Cell culture vessels lie on this fixed microscope stage, its top 191 mm above the bench, and 3,000 are made a year. Measured from the light axis, a 127.8 × 85.5 mm well plate travels until it reaches 113 mm sideways and 74 mm to front and rear, with 13 mm of overhang allowed; a 110 × 2 mm insert lies flush round the axis, turned to place by a 2.5 mm pin 52.5 mm to the right, and objectives swing below it within 48 mm of the axis. The stand carries the stage at 181 mm height on M4 screws 28 mm to either side, 106 mm ahead and 113 mm behind; two push keys, 27.7 × 6.7 mm, work in the front edge 67.5 mm to either side at 183.2 mm height, their switches hung on M2 screws 9 mm to either side of each key's middle, 107.5 mm ahead, against faces at 184 mm. The stand's arm rises 121 mm behind the axis, and the microscope's neck, 99 mm wide, climbs forward at 45° under the middle of the front edge, its crown 118 mm ahead at 182.5 mm height, so the skirt must stay open there. A corner must bear 25 N under spilled medium and ethanol.

A wide, thin plate with ribs, bosses and key windows is a natural die casting at 3,000 a year. It is A380, painted against medium and ethanol. The top gets 0.35 mm of stock and is ground flat, as vessels slide on it.

- **Size:** 200 mm wide and 239 mm deep, so a well plate at its limit overhangs by 13 mm.
- **Stiffness:** a 4 mm plate with a 3 mm skirt, two ribs and a ring round the opening. A corner load gives 25 N × 72 mm = 1.8 N m beside the screws. The front strip of the plate alone, 80 × 4² / 6 = 213 mm³, then sees 8.5 MPa.
- **Insert seat:** a 110.2 mm recess, 2 mm deep, over a 100 mm opening that clears the objectives. A small ramp at its rim keeps slides from catching.
- **Key windows:** open below and wider there, so the die needs no slide for them.

The model, in FreeCAD:

```python
"""Stage."""

import FreeCAD as App
import Part
from FreeCAD import Vector
from math import cos, radians, tan

Z = Vector(0, 0, 1)
PIN_GRIP = 0.015
COARSE_PITCH = {2: 0.4, 2.5: 0.45, 3: 0.5, 4: 0.7, 5: 0.8}
STOCK, GROUND = 0.5, 0.35  # left on cast faces that are milled and ground


def rod(at, along, d, length):
    return Part.makeCylinder(d / 2, length, Vector(*at), along)


def holes(places, along, d, depth, pitch=0):
    """Holes to cut. With a pitch they are tapped to their depth, and the core hole goes three pitches further."""
    rods = [rod(p, along, d, depth) for p in places]
    if pitch:
        rods += [rod(p, along, round(d - pitch, 1), depth + 3 * pitch) for p in places]
    return rods


def tapped(places, along, d, depth):
    return holes(places, along, d, depth, COARSE_PITCH[d])


def pairs(*places):
    """Each place on the right, and its mirror image on the left."""
    return [(way * x, *rest) for x, *rest in places for way in (1, -1)]


def level(places, z):
    return [(x, y, z) for x, y in places]


STAGE_Z = 191
SEAT_Z = 181
STAGE_SCREWS = pairs((28, -106), (28, 113))
STAGE_W, STAGE_FRONT, STAGE_BACK, STAGE_T, SKIRT_Z = 200, -121, 118, 4, 182.5
INSERT_D, INSERT_T, OPENING_D = 110, 2, 100
INSERT_Z, RECESS_D = STAGE_Z - INSERT_T, INSERT_D + 0.2  # the insert lies flush
INSERT_KEY = (52.5, 0)
KEY_X = 67.5
KEY_W = 28
SWITCH_Y, SWITCH_EARS, SWITCH_Z = -114.5, pairs((9, 7)), 184


def outline(points, z, inset=0):
    """A wire at height z through the points of a convex, counterclockwise outline. (x, y, r) is a rounded corner."""
    places = [Vector(p[0], p[1], z) for p in points]
    count = len(points)
    corners = []
    for i, p in enumerate(points):
        a = (places[i] - places[i - 1]).normalize()
        b = (places[(i + 1) % count] - places[i]).normalize()
        inward = Z.cross(a) + Z.cross(b)
        reach = 1 + a.dot(b)
        at = places[i] + inward * (inset / reach)
        r = p[2] - inset if len(p) == 3 else 0
        t = r * tan(a.getAngle(b) / 2)
        middle = at + inward * (r / reach) - Vector(inward).normalize() * r
        corners.append((at - a * t, middle, at + b * t))
    edges = []
    for i, (start, middle, end) in enumerate(corners):
        if len(points[i]) == 3:
            edges.append(Part.Arc(start, middle, end).toShape())
        edges.append(Part.LineSegment(end, corners[(i + 1) % count][0]).toShape())
    return Part.Wire(edges)


def tapered(points, z, length, taper, inset=0):
    """A prism from height z, which narrows by the taper along its length."""
    narrowed = inset + abs(length) * tan(radians(taper))
    return Part.makeLoft([outline(points, z, inset), outline(points, z + length, narrowed)], True, True)


def rectangle(x, y, w, h):
    """The corners of a rectangle centred on (x, y)."""
    return [(x - w / 2, y - h / 2), (x + w / 2, y - h / 2), (x + w / 2, y + h / 2), (x - w / 2, y + h / 2)]


def post(at, along, d, length, draft=1.0):
    """A boss of diameter d at its tip, which grows toward its root."""
    return Part.makeCone(d / 2, d / 2 + length * tan(radians(draft)), length, Vector(*at), along)


STAGE_OUTLINE = [(91, STAGE_FRONT, 2), (STAGE_W / 2, -110, 2), (STAGE_W / 2, STAGE_BACK, 5), (-STAGE_W / 2, STAGE_BACK, 5), (-STAGE_W / 2, -110, 2), (-91, STAGE_FRONT, 2)]
STAGE_EARS = [(way * KEY_X + x, SWITCH_Y + y) for way in (1, -1) for x, y in SWITCH_EARS]
STAGE_HOLES = tapped(level(STAGE_SCREWS, SEAT_Z), Z, 4, 6.2) + tapped(level(STAGE_EARS, SWITCH_Z), Z, 2, 3.8) + holes([(*INSERT_KEY, SKIRT_Z)], Z, 2.5 - PIN_GRIP, 7)


def stage_casting():
    under = STAGE_Z - STAGE_T
    depth = under - SKIRT_Z

    # drafted sides and a chamfered top edge
    top, chamfer, slope = STAGE_Z + GROUND, GROUND + 0.5, tan(radians(1))
    chamfer_z = top - chamfer * cos(radians(1))
    part = Part.makeLoft([
        outline(STAGE_OUTLINE, SKIRT_Z),
        outline(STAGE_OUTLINE, chamfer_z, (chamfer_z - SKIRT_Z) * slope),
        outline(STAGE_OUTLINE, top, (top - SKIRT_Z) * slope + chamfer),
    ], True, True)

    # the hollow below, around the ring and the ribs, and open at the front
    hollow = tapered([p[:2] for p in STAGE_OUTLINE], SKIRT_Z, depth, 2, inset=3)
    ring = post((0, 0, SKIRT_Z), Z, INSERT_D + 6, depth, 2)
    ribs = []
    for x, y in pairs((56, -90)):
        # the corners of the free end widen into small cones
        rib = [(x - 1.5, y, 0.01), (x + 1.5, y, 0.01), (x + 1.5, 130), (x - 1.5, 130)]
        ribs.append(tapered(rib, SKIRT_Z, depth, -2))
    hollow = hollow.cut([ring] + ribs)
    part = part.cut(hollow)
    part = part.cut(tapered(rectangle(0, STAGE_FRONT, 102, 10), SKIRT_Z, depth, 2))

    for x, y in pairs((KEY_X, STAGE_FRONT + 0.2)):
        part = part.fuse(tapered(rectangle(x, y + 3.5, KEY_W + 7, 7), under, -9, 2))
        slot = Part.makePolygon([
            Vector(x - KEY_W / 2 - 0.6, y - 2, 177),
            Vector(x + KEY_W / 2 + 0.6, y - 2, 177),
            Vector(x + KEY_W / 2 + 0.3, y - 2, under),
            Vector(x - KEY_W / 2 - 0.3, y - 2, under),
            Vector(x - KEY_W / 2 - 0.6, y - 2, 177),
        ])
        part = part.cut(Part.Face(slot).extrude(Vector(0, 10, 0)))
    part = part.removeSplitter()

    part = part.fuse([post((*at, SEAT_Z - STOCK), Z, 9, 7, 2) for at in STAGE_SCREWS] + [post((*at, SWITCH_Z), Z, 5.4, 3.5, 2) for at in STAGE_EARS])
    part = part.removeSplitter()
    part = part.cut(post((0, 0, INSERT_Z + STOCK), -Z, OPENING_D, 8, 2))
    part = part.cut(post((0, 0, INSERT_Z + STOCK), Z, RECESS_D - 2 * STOCK, 3, 2))
    return part.cut(post((0, 0, STAGE_Z - 0.7), Z, RECESS_D - 1.4, 2, 60))  # a ramp at the rim, so that no slide catches


part = stage_casting()
part = part.cut(Part.makeBox(300, 300, 10, Vector(-150, -150, STAGE_Z)))
part = part.cut([rod((*at, SEAT_Z), -Z, 10, 1) for at in STAGE_SCREWS])
part = part.cut(rod((0, 0, STAGE_Z), -Z, RECESS_D, INSERT_T))
for hole in STAGE_HOLES:
    part = part.cut(hole)

result = part.removeSplitter()
Part.show(result)
```
